Inner side wall for the hollow swinging arm that carries a harvester's feed roller. Measure back from the rear face of the motor's mounting plate, and up from the arm's floor.

1. Floor and roof are 325 mm apart. The wall is welded to both and to the mounting plate, all structural steel, and stiffens the box.
2. Ears round the arm's pivot reach forward to 230 mm back.
3. A link that keeps two arms in step enters through this wall. It fills the heights from 284 to 324 mm. As the arm swings, it sweeps everything from 92 mm back to beyond the wall's rear end.
4. The lug that carries the link comes close to the wall's rear end, with its underside at 265 mm.
5. Stems rub along this side of the arm. A wear strip 20 mm thick, welded to the wall's outer face, keeps them off the arm's front corner. On the wall it reaches to 25 mm back, from 75 to 295 mm up.
6. The same wall is used in left and right arms: 400 a year.

The wall has to close the box, yet leave the link free through the whole swing. I cut it by laser from 10 mm S355, flat, so that it welds to its neighbours and can be turned over for the other arm.

It is 228 mm long, which stops it 2 mm short of the pivot's ears, and fills the full 325 mm between floor and roof at the front. The upper rear corner is cut away from 80 mm back and from 260 mm up. That leaves 12 mm in front of the link's sweep and 5 mm under its lug. The inside corner has a 15 mm radius, because a sharp one would start a crack in a wall that is loaded at every stem.

The remaining 80 mm strip still ties the roof to the wall next to the mounting plate, where the roller's load enters.

The model, in build123d:

```python
"""Arm wall. The link between the arms passes through its notch.

x runs back, with the rear face of the motor's mounting plate at -250; y runs up, with the arm's floor at 590.
"""

from build123d import *

PLATE = 20
MID_PLATE = 15
THIN_PLATE = 10
ARM_FRONT = -270
ARM_BOTTOM_Z, ARM_TOP_Z = 575, 915  # undersides of the two plates
LINK_NOTCH = (-170, 850)


def rounded(corners):
    """A polygon; a corner given as (x, y, radius) is rounded."""
    points = [corner[:2] for corner in corners]
    if sum(a[0] * b[1] - a[1] * b[0] for a, b in zip(points, points[1:] + points[:1])) < 0:
        points.reverse()
    with BuildSketch() as sketch:
        Polygon(*points, align=None)
        for x, y, radius in (corner for corner in corners if len(corner) == 3):
            fillet(sketch.vertices().sort_by_distance((x, y, 0))[0], radius)
    return sketch.sketch


ARM_INSIDE = (ARM_BOTTOM_Z + MID_PLATE, ARM_TOP_Z)

front, (bottom, top) = ARM_FRONT + PLATE, ARM_INSIDE
with BuildPart() as plate:
    with BuildSketch():
        add(rounded([(front, bottom), (-22, bottom), (-22, LINK_NOTCH[1]), (*LINK_NOTCH, 15), (LINK_NOTCH[0], top), (front, top)]))
    extrude(amount=THIN_PLATE)

result = plate.part
```
